- Closes the dry end of a sealed motor housing and lets its cable out; 24 a year.
- Datum: the housing's end face, on its axis.
- Housing: 54 round, with flats 44 apart top and bottom and 49 apart at the sides. Bore 38, free for 8.5 inward; four M4 threads on a 46 circle at 45°.
- Cable gland: M10, thread 8 long, hexagon 15 across flats. It must leave sideways.
- Vacuum-test plug: M8 × 1, thread 8 long, collar 14.5.
- Inside, a turn of slack in two 1 mm leads must fit. The motor's end board, 27.6 × 8, lies 5.4 inward of the datum; the plug on it, 7.4 × 5.8, reaches 4.4 beyond the datum.
- A wall stands 27 beyond the datum, and the floor 32.6 below the axis; keep 10 clear of the floor.
- Water to 10 m depth, 0.1 MPa outside.

Turned from 6061, with the flats and ports milled afterwards. The cap stands 20 mm beyond the joint and the heads of its M4 socket screws another 4 mm, so 3 mm stays free to the wall.

The cable leaves through a side flat because there is no room for a gland behind the end. Its centre is 9.5 mm from the joint. The hexagon's corners reach 8.7 mm, so they clear the housing at any angle. The test plug sits on the opposite flat. A 30 mm room clears the ends of the motor's board by 1 mm, holds the slack leads in the 10.6 mm behind its plug and leaves 9.5 mm of wall under each flat for the 8 mm threads.

An 8 mm spigot carries an O-ring of 2 mm cord in a groove that leaves 1.5 mm, a 25% squeeze. Water pressure pushes the cap onto its seat. The end wall is 5 mm thick; over the 30 mm room, 0.1 MPa stresses it by about 1 MPa.

CAD program (build123d, mm):

```python
"""Rear cap. The housing's end face lies at z = -173, and the cap stands from it toward -z; y points up."""

import math
from dataclasses import dataclass
from build123d import *

EAST = (1, 0, 0)
WEST = (-1, 0, 0)
UP = (0, 0, 1)
COARSE = {3: 0.5, 4: 0.7, 5: 0.8, 6: 1, 10: 1.5}
CLEARANCE = {3: 3.4, 4: 4.5, 5: 5.5, 6: 6.6, 8: 9}
CORD_DEPTH = 1.5
CORD_WIDTH = 2.7
PORT = 10
PLUG = 8
POD_D = 54
POD_SEAT = 38
POD_SPIGOT = 37.9
POD_BOLTS = 46
POD_H = 44  # across the flats, which leave 10.6 over the floor
TUBE_END, REAR_SPIGOT, POD_END, REAR_ROOM, REAR_WALL = -173, 8, -193, 30, 5
POD_FLAT, POD_PORT_Z = 24.5, -182.5  # the penetrator's corners clear the joint at any angle


@dataclass(frozen=True)
class Hole:
    """Drilled d across from at, along a direction, to depth at full diameter."""

    at: tuple
    along: tuple
    d: float
    depth: float
    through: bool = True
    tap: float = 0
    pitch: float = 0
    tap_depth: float = 0
    sink: float = 0
    ream: bool = False


def clear(at, along, m, depth):
    return Hole(at, along, CLEARANCE[m], depth)


def tapped(at, along, m, depth, through=False, pitch=None):
    pitch = pitch or COARSE[m]
    return Hole(at, along, round(m - pitch, 1), depth if through else depth + 1.6 * pitch, through, m, pitch, depth)


def round_points(diameter, count, start=0):
    turns = [math.radians(start + 360 * k / count) for k in range(count)]
    return [(diameter / 2 * math.cos(t), diameter / 2 * math.sin(t)) for t in turns]


def half_section(outside, bore=()):
    """The section of a turned piece from its (diameter, z) rows, both in rising z."""
    inside = bore or [(0, outside[0][1]), (0, outside[-1][1])]
    with BuildSketch(Plane.XZ) as section:
        Polygon(*[(d / 2, z) for d, z in [*outside, *inside[::-1]]], align=None)
    return section.sketch


def drill(holes):
    for h in holes:
        rows = [(h.sink, 0), (h.d, (h.sink - h.d) / 2)] if h.sink else [(h.tap, 0), (h.tap, h.tap_depth)] if h.tap else [(h.d, 0)]
        if not (h.tap and h.through):
            rows += [(h.d, h.tap_depth)] * bool(h.tap) + [(h.d, h.depth)]
        point = 0 if h.through else 0.3 * h.d
        with BuildPart(mode=Mode.PRIVATE) as cutter:
            revolve(half_section(rows, [(0, 0), (0, h.depth + point)]), Axis.Z)
        with Locations(Plane(h.at, z_dir=h.along)):
            add(cutter.part, mode=Mode.SUBTRACT)


def groove(root, mouth, z, width):
    """A turned groove from z upward, between two diameters."""
    revolve(half_section([(max(root, mouth), z), (max(root, mouth), z + width)], [(min(root, mouth), z), (min(root, mouth), z + width)]), Axis.Z, mode=Mode.SUBTRACT)


def barrel(d, z0, z1, edge=0.5):
    """Rows of a cylinder with both edges broken."""
    return [(d - 2 * edge, z0), (d, z0 + edge), (d, z1 - edge), (d - 2 * edge, z1)]


POD_RING_ROOT = POD_SEAT - 2 * CORD_DEPTH


def pod_flats(width=POD_D + 1):
    Box(width, POD_H, -2 * POD_END, mode=Mode.INTERSECT)


REAR_CAP_SCREWS = round_points(POD_BOLTS, 4, 45)
REAR_TIP, REAR_RING_Z = TUBE_END + REAR_SPIGOT, TUBE_END + 2
REAR_OUTSIDE = [*barrel(POD_D, POD_END, TUBE_END), (POD_SPIGOT, TUBE_END), (POD_SPIGOT, REAR_TIP - 1.6), (POD_SPIGOT - 1.2, REAR_TIP)]
REAR_BORE = [(0, POD_END), (0, POD_END + REAR_WALL), (REAR_ROOM, POD_END + REAR_WALL), (REAR_ROOM, REAR_TIP)]
REAR_PORT, REAR_PLUG = tapped((POD_FLAT, 0, POD_PORT_Z), WEST, PORT, 11, True), tapped((-POD_FLAT, 0, POD_PORT_Z), EAST, PLUG, 11, True, 1)
REAR_HOLES = [clear((x, y, POD_END), UP, 4, TUBE_END - POD_END) for x, y in REAR_CAP_SCREWS]

with BuildPart() as cap:
    revolve(half_section(REAR_OUTSIDE, REAR_BORE), Axis.Z)
    groove(POD_RING_ROOT, POD_SEAT, REAR_RING_Z, CORD_WIDTH)
    pod_flats(2 * POD_FLAT)  # with seats for the penetrator and the test plug
    drill([REAR_PORT, REAR_PLUG, *REAR_HOLES])

result = cap.part
```
